The rotating output of a small gear reducer joins a thin steel cup gear to the driven link and is also the inner race of a crossed roller bearing. With z = 0 at the link's face and plus going inward, the link brings a Ø10 spigot and six M5 bolts on Ø27, and needs an O-ring outside them. A Ø38 lip seal runs from z = 0.5 to 4.5. Rollers of Ø4 × 3.9 circle on Ø42 at z = 7.75, axes at 45°, inside an outer ring of Ø42.8. From z = 13 inward the housing's fixed bore is Ø42. The cup's Ø26 boss seats at z = 13, with its flexing diaphragm from z = 15.2; a Ø9.98 spigot enters 3.5 mm, six M5 screws on Ø19 (0°, ±55°, 180°, 180° ± 55°) reach 11 mm in, and two Ø3 dowels on Ø16 at ±90° reach 7.5 mm. It carries 87 Nm, and 6.79 kN sideways or 57.6 Nm of tilt. Yearly need: 3,000.

Making the race and the flange one piece saves a ring and a fit. That calls for 100Cr6, turned from bar, drilled and tapped soft, hardened through, then ground on the roller groove, seal track, bore and both seats.

The body is Ø41.2, 0.8 mm clear of the outer ring and 0.4 mm clear of the housing's bore, and steps down to Ø38 for the seal. It is 14.5 mm long, with the boss in a Ø27 × 1.5 recess, so the rim stays 0.7 mm short of the flexing diaphragm. One Ø10 bore centres the cup's spigot at one end and the link at the other.

The link's M5 threads are 10 mm deep and stand between the cup's screws, with 2.2 mm of steel left to the corner of the roller groove. The cup's threads go right through. Each dowel hole runs on to the output face at Ø2.4, so a punch can drive the dowel out. A 0.6 mm deep face groove holds a 0.8 mm O-ring.

The model, in CadQuery:

```python
"""Output flange. Inner ring of the crossed roller bearing: the cup is screwed to one face, the driven link to the other.

The link's face, z = 0 in the brief, lies at Z = -37 here; +Z goes inward in both.
"""

from math import cos, radians, sin, sqrt, tan
import cadquery as cq

M3, M4, M5 = 3, 4, 5
PITCH = {M3: 0.5, M4: 0.7, M5: 0.8}
DRILL_POINT = 140
LEAD_IN = 0.5
EDGE = 0.3
BREAK = 0.2
ROOT_R = 0.5
DOWEL_D = 3
DOWEL_L = 12
SPLIT_Z = -27
OUTPUT_Z = -37
ROLLER_D = 4
ROLLER_CIRCLE = 42
VEE = ROLLER_D / sqrt(2)  # from a roller's centre to the corner of its groove
LAND_GAP = 0.4  # from the roller circle to each ring's land
RELIEF_W = 0.5  # wheel run-out in the corner of each groove
STEP_L = 2
ROLLER_Z = SPLIT_Z - STEP_L - RELIEF_W / 2
RACE_HALF = VEE - LAND_GAP
INNER_LAND_D = ROLLER_CIRCLE - 2 * LAND_GAP
OUTPUT_D, OUTPUT_W, OUTPUT_BORE = 38, 14.5, 10  # the bore is H7 and centres the driven link
SHOULDER_Z = -32.3
INNER_Z = OUTPUT_Z + OUTPUT_W
RECESS_D, RECESS_DEPTH = 27, 1.5
SEAT_Z = INNER_Z - RECESS_DEPTH
LOAD_CIRCLE, LOAD_HOLES, LOAD_THREAD, LOAD_DRILL = 27, 6, 10, 11.5
LOAD_START = 180 / LOAD_HOLES  # the load holes stand between the cup screws
FACE_GROOVE_ID, FACE_GROOVE_OD, FACE_GROOVE_DEPTH = 34.7, 36.7, 0.6
BOSS_T = 2.5
FLOOR_Z = SEAT_Z + BOSS_T
CUP_CIRCLE = 19
CUP_STEP = 55
CUP_ANGLES = [side + k * CUP_STEP for side in (0, 180) for k in (-1, 0, 1)]
DOWEL_CIRCLE, DOWELS, DOWEL_START, PUNCH_D = 16, 2, 90, 2.4  # they are driven out from the output face
PLATE_T = 2.5
PLATE_Z = FLOOR_Z + PLATE_T
DOWEL_Z = PLATE_Z - LEAD_IN - DOWEL_L


def rims(part, *circles):
    """The round edges about the axis, each given as (diameter, z)."""
    return part.edges("%CIRCLE").filter(
        lambda e: any(abs(2 * e.radius() - d) < 1e-4 and abs(e.Center().z - z) < 1e-4 for d, z in circles))


def turned(*corners):
    """A turned piece, from corners given as (diameter, z)."""
    return (cq.Workplane("XZ").polyline([(d / 2, z) for d, z in corners]).close()
            .revolve(360, (0, 0, 0), (0, 1, 0)))


def cup_screw_places():
    return [(CUP_CIRCLE / 2 * cos(radians(angle)), CUP_CIRCLE / 2 * sin(radians(angle))) for angle in CUP_ANGLES]


def point_length(d):
    return d / 2 / tan(radians(DRILL_POINT / 2))


def blind_thread(d, thread, drill):
    """A countersunk tapped hole from z = 0 toward +Z, with the drill's point."""
    core = d - PITCH[d]
    return turned((0, 0), (d + 2 * BREAK, 0), (d, BREAK), (d, thread), (core, thread), (core, drill),
                  (0, drill + point_length(core)))


load_hole = blind_thread(M5, LOAD_THREAD, LOAD_DRILL).val()
corner_d = ROLLER_CIRCLE - 2 * VEE
output_face = cq.Workplane("XY", origin=(0, 0, OUTPUT_Z))
output_side = cq.Workplane(cq.Plane(origin=(0, 0, OUTPUT_Z), xDir=(1, 0, 0), normal=(0, 0, -1)))
seat = cq.Workplane("XY", origin=(0, 0, SEAT_Z))

flange = turned(
    (OUTPUT_BORE, OUTPUT_Z), (OUTPUT_D, OUTPUT_Z), (OUTPUT_D, SHOULDER_Z), (INNER_LAND_D, SHOULDER_Z),
    (INNER_LAND_D, INNER_Z), (RECESS_D, INNER_Z), (RECESS_D, SEAT_Z), (OUTPUT_BORE, SEAT_Z))
flange = flange.cut(turned(
    (INNER_LAND_D, ROLLER_Z - RACE_HALF), (INNER_LAND_D, ROLLER_Z + RACE_HALF),
    (corner_d + RELIEF_W, ROLLER_Z + RELIEF_W / 2), (corner_d, ROLLER_Z + RELIEF_W / 2),
    (corner_d, ROLLER_Z - RELIEF_W / 2), (corner_d + RELIEF_W, ROLLER_Z - RELIEF_W / 2)))
flange = rims(flange, (OUTPUT_D, OUTPUT_Z), (INNER_LAND_D, INNER_Z), (RECESS_D, INNER_Z),
              (OUTPUT_BORE, OUTPUT_Z), (OUTPUT_BORE, SEAT_Z)).chamfer(EDGE)
flange = rims(flange, (INNER_LAND_D, SHOULDER_Z)).chamfer(BREAK)
flange = rims(flange, (OUTPUT_D, SHOULDER_Z), (RECESS_D, SEAT_Z)).fillet(ROOT_R)
flange = flange.cut(
    output_face.circle(FACE_GROOVE_OD / 2).circle(FACE_GROOVE_ID / 2).extrude(FACE_GROOVE_DEPTH))
flange = flange.cut(
    output_face.polarArray(LOAD_CIRCLE / 2, LOAD_START, 360, LOAD_HOLES)
    .eachpoint(lambda place: load_hole.moved(place), useLocalCoordinates=True))
flange = (flange.copyWorkplane(output_side).pushPoints(cup_screw_places())
          .cskHole(M5, M5 + 2 * BREAK, 90, OUTPUT_W))
flange = (flange.copyWorkplane(seat).polarArray(DOWEL_CIRCLE / 2, DOWEL_START, 360, DOWELS)
          .cskHole(DOWEL_D, DOWEL_D + 2 * EDGE, 90, SEAT_Z - DOWEL_Z))
flange = (flange.copyWorkplane(seat).polarArray(DOWEL_CIRCLE / 2, DOWEL_START, 360, DOWELS)
          .hole(PUNCH_D, OUTPUT_W))

result = flange
```
